Where two fire hoses join, a flap swings over to shut whichever inlet has no hose. It needs a hinge pin, 200 a year. Heights are from the flap's middle.

The flap's hinge is 54 mm long, centred, with a 7 mm bore; the play lets the flap lie flat on its seat, so water pressure on the shut flap does not load the pin. The water passage is about 38 mm high each way. Above it the cast aluminium housing has a 6.1 mm blind bore that ends at 48 mm. Below, a bronze sleeve with a 6.1 mm bore sits between -27 and -44 mm, and a screwed plug closes the hole at -44 mm. The pin goes in from below.

While the flap swings, the stream can push on it with about 0.4 kN. The pin stands in dirty water, often for weeks.

Standing water rules out plain steel, so the pin is stainless 304. Bright bar of 6 mm already has the right diameter for the 6.1 mm bores and needs no turning along its length. It is only faced and chamfered.

The flap is much stiffer than the pin and bears on it near the ends of its hinge. Each end takes 200 N, 11 mm from the passage wall. That bends the pin with 2.2 N m, or 2,200/21.2 = 104 MPa.

The pin is 91.8 mm long. Between the blind end and the plug there are 92 mm, so it floats by 0.2 mm. The plug is an M10 set screw with no head to stop it, and tightened further it would jam the pin. It is turned in until it just presses the pin home, then back an eighth of a turn, or 0.19 mm, and its thread sealant holds it there. No clip or thread is needed in the water. The 0.6 mm chamfers lead it through sleeve and flap into the upper bore, which cannot be seen during assembly.

The model, in CadQuery:

```python
"""Clapper pin."""

import cadquery as cq

PIN_BOSS_H = 56

result = (
    cq.Workplane("XY", origin=(0, 0, 12 - PIN_BOSS_H))
    .circle(3)
    .extrude(47.8 - (12 - PIN_BOSS_H))
    .faces("<Z or >Z")
    .edges()
    .chamfer(0.6)
)
```
